Grit and a moving cable must be kept off the return spring of a derailleur, and the coil must be held central on its pin. One piece should do both.

Datum: the pin's axis at the rear lug's inner face, measuring forward.

- Pin: 4.45 mm. A swinging link begins at 18.6 mm.
- Spring: 2 mm wire, 11 mm outside, bore 7.0 mm closing to 6.9 mm in use, lying from 1.3 to 18.3 mm. It is dropped in from the front. Its rear leg runs down along the cage; its front leg rises from the last turn to the link.
- Cage: a flat steel wall 5.6 mm outboard of the axis.
- Cable: passes inboard, its near side at least 7.5 mm from the axis with the stops as drawn.

The coil leans on its support with up to 200 N and rubs slightly at every shift. Wet and dirty, partly visible. 150,000 a year.

Acetal slides well on steel, ignores water and moulds in one shot, so this is a cup with a sleeve inside.

The sleeve tapers from 6.5 to 6.1 mm, inside the coil's 6.9 mm, and runs to 0.3 mm from the link, so the whole coil sits on it. Its pin hole narrows the same way, from 4.9 to 4.5 mm. That gives both mould halves their draft and keeps the wall at 0.8 mm.

The cup is 14.3 mm across at the rim with a bore of 11.6 to 12 mm. It is 18.2 mm long and ends with the sleeve, 0.3 mm from the link. A cup of 14.5 mm would let the front leg leave freely, but the last 3.7 mm of the coil would lie bare. Instead the rim has a notch 2.5 mm deep, over the top and down to the cable's flat, where the front leg swings. The leg's wire reaches 2 mm below the rim, so 0.5 mm stays free under it.

Two flats fit it between its neighbours. The one toward the cage is 5.5 mm from the axis, 0.1 mm off the wall. The one toward the cable is at 6.8 mm and leaves a 0.8 mm wall. On the cage side a slot runs up to the rim, so the rear leg can drop in with the coil. The cage's wall closes only the side of it: underneath, a plain slot would leave a gap 2.3 mm wide up to the rim, and grit would reach the spring. So the cup's wall leads round the rear leg, whose end lies 8.5 mm below the axis, as a pocket that reaches 9 mm below the axis inside and opens only toward the cage and at the rim. Its walls are 0.8 mm thick, and its edge stands 0.2 to 0.4 mm off the cage.

The front and the notch have to stay open, since the spring goes in there and its leg moves. They are packed with water-resistant grease at assembly. On a bare coil it would wash off and gather grit; here the wall holds it. At the notch it still takes up some grit, so it is renewed at service.

The part in FreeCAD (millimetres):

```python
"""Spring cover. A cup with a sleeve for the coil inside it, open toward +z. Its wall leads round the spring's rear leg as a pocket, which the cage closes; the open front is packed with grease.
z runs forward from the cup's rear face, 0.1 mm ahead of the lug's inner face; x points to the cage, y down."""

import math
import FreeCAD as App
import Part
from FreeCAD import Vector

PIN_D = 4.5
EYE_X = (-10.5, -5.7)
WIRE = 2
COIL_R = 4.5
COVER_D, COVER_L, COVER_WALL, COVER_LEAN = 14.3, 18.2, 1, 0.2  # as long as the sleeve
COVER_FLATS, COVER_BORE, SLEEVE_D = (5.5, 6.8), 11.6, 6.3  # flats toward the cage and the cable
SLOT_Y = (-3.7, 9)  # the rear leg ends 8.5 mm below the axis
POCKET_X, POCKET_Y, POCKET_Z = (2.5, 5.2), (4.4, 9.8), 0.2  # leaves 0.8 mm round the slot, and starts below the rear lug
NOTCH_X, NOTCH_Y, NOTCH_DEPTH = (-8, 2.8), (-8, -2.4), 2.5  # room for the front leg's whole swing
TIGHT_R = 1.2
TOWER_X = (-27.9, -6.4)
LUG_X = (TOWER_X[0] - TIGHT_R, TOWER_X[1] + TIGHT_R)
COVER_X = LUG_X[0] + 0.1


def bottom_edges(shape):
    return min(shape.Faces, key=lambda face: face.CenterOfMass.z).Edges


def flared_box(length, width, height, position, angle=0.6):
    """A box that widens upward by angle on each side, its corners rounded as cones."""
    s = height * math.tan(math.radians(angle))
    along_x = [Vector(0, 0, 0), Vector(-s, 0, height), Vector(length + s, 0, height), Vector(length, 0, 0)]
    along_y = [Vector(0, 0, 0), Vector(0, width, 0), Vector(0, width + s, height), Vector(0, -s, height)]
    body = Part.Face(Part.makePolygon(along_x + along_x[:1])).extrude(Vector(0, width, 0))
    pieces = [Part.Face(Part.makePolygon(along_y + along_y[:1])).extrude(Vector(length, 0, 0))]
    for x, y, turn in [(length, width, 0), (0, width, 90), (0, 0, 180), (length, 0, 270)]:
        corner = Part.makeCone(0, s, height, Vector(x, y, 0), Vector(0, 0, 1), 90)
        pieces.append(corner.rotated(Vector(x, y, 0), Vector(0, 0, 1), turn))
    return body.multiFuse(pieces).removeSplitter().translated(position)


def cover_outline(z, inset):
    """The cup's outline at height z, a circle with two flats."""
    r = COVER_D / 2 - inset
    right, left = COVER_FLATS[0] - inset, inset - COVER_FLATS[1]
    y_right, y_left = math.sqrt(r**2 - right**2), math.sqrt(r**2 - left**2)
    a, b = Vector(right, y_right, z), Vector(left, y_left, z)
    c, d = Vector(left, -y_left, z), Vector(right, -y_right, z)
    return Part.Wire([
        Part.Arc(a, Vector(0, r, z), b).toShape(),
        Part.LineSegment(b, c).toShape(),
        Part.Arc(c, Vector(0, -r, z), d).toShape(),
        Part.LineSegment(d, a).toShape(),
    ])


def cover_outside():
    cup = Part.makeLoft([cover_outline(COVER_L, 0), cover_outline(0, COVER_LEAN)], True, True)
    pocket = flared_box(
        POCKET_X[1] - POCKET_X[0],
        POCKET_Y[1] - POCKET_Y[0],
        COVER_L - POCKET_Z,
        Vector(POCKET_X[0], POCKET_Y[0], POCKET_Z),
    )
    return cup.makeFillet(0.6, bottom_edges(cup)).fuse(pocket).removeSplitter()


SLEEVE_L = EYE_X[0] - 0.3 - COVER_X
COVER_HOLE = Part.makeCone(PIN_D / 2 + COVER_LEAN, PIN_D / 2, SLEEVE_L)

bore = Part.makeCone(COVER_BORE / 2, COVER_BORE / 2 + COVER_LEAN, COVER_L - COVER_WALL, Vector(0, 0, COVER_WALL))
bore = bore.makeFillet(0.3, bottom_edges(bore))
slot = flared_box(
    5,
    SLOT_Y[1] - SLOT_Y[0],
    COVER_L,
    Vector(COIL_R - WIRE / 2 - 0.2, SLOT_Y[0], COVER_WALL),
)
notch = Part.makeBox(
    NOTCH_X[1] - NOTCH_X[0],
    NOTCH_Y[1] - NOTCH_Y[0],
    2 * NOTCH_DEPTH,
    Vector(NOTCH_X[0], NOTCH_Y[0], COVER_L - NOTCH_DEPTH),
)
sleeve = Part.makeCone(
    SLEEVE_D / 2 + COVER_LEAN / 2,
    SLEEVE_D / 2 - COVER_LEAN / 2,
    SLEEVE_L - COVER_WALL,
    Vector(0, 0, COVER_WALL),
)

cover = cover_outside().cut(bore).cut(slot).cut(notch).fuse(sleeve).cut(COVER_HOLE).removeSplitter()

result = cover
Part.show(result)
```
